**Background:** The last jet of an oil diffusion pump blows oil vapour sideways into the outlet, to hold against the backing pressure. This part is that jet's nozzle.

**Requirements** (radii from the pump's vertical axis)
- It sits in a 25 mm radial hole through the wall of an aluminium vapour chamber. The wall is round, from radius 53 to 59 mm.
- A tube of radius 44.5 mm stands inside the chamber. Vapour must still reach the nozzle round it.
- The throat needs 380 mm², and the jet should spread towards a 44.6 mm outlet port that starts at radius 78 mm.
- The chamber is lifted out with the nozzle in place, so nothing may lie beyond radius 75.5 mm.
- Vapour at about 230 °C and an estimated 2 mbar, in vacuum. It stays in place when the chamber is washed in solvent.
- We need 300 a year.

A 22 mm bore gives the 380 mm² asked for. From the chamber's outer face it flares to 27 mm over 13 mm, so the vapour expands towards the port.

The vapour pushes with only about 200 Pa × 380 mm² = 0.08 N, so a press fit holds it without a thread or screw. The spigot is knurled and 25.05 mm across, 0.05 mm over the hole, with a 1 mm lead-in. It is 6 mm long, so it ends level with the chamber's inner wall and leaves the way round the central tube open.

A 30 mm shoulder stops against the crest of the round wall and sets the depth. The mouth then lies at radius 72 mm and its corners at √(72² + 15²) = 73.5 mm, which clears the limit by 2 mm.

It is turned from 6061 bar, spigot first. Aluminium grows with the chamber, so the fit stays tight when hot.

The part in CadQuery (millimetres):

```python
"""Ejector nozzle.

z runs outward along its bore from the shoulder, which lies 59 mm from the pump's axis.
The spigot's knurl is drawn plain.
"""

import cadquery as cq

NOZZLE_D = 25
NOZZLE_L = 13
NOZZLE_IN = 6
NOZZLE_BORE = 22
NOZZLE_R = 15
NOZZLE_OUT = [(NOZZLE_D / 2 - 0.3, -NOZZLE_IN), (NOZZLE_D / 2 + 0.025, 1 - NOZZLE_IN), (NOZZLE_D / 2 + 0.025, 0), (NOZZLE_R, 0), (NOZZLE_R, NOZZLE_L)]
NOZZLE_CONE = [(NOZZLE_R - 1.5, NOZZLE_L), (NOZZLE_BORE / 2, 0), (NOZZLE_BORE / 2, -NOZZLE_IN)]

result = (
    cq.Workplane("XZ")
    .polyline(NOZZLE_OUT + NOZZLE_CONE)
    .close()
    .revolve(360, (0, 0, 0), (0, 1, 0))
)
```
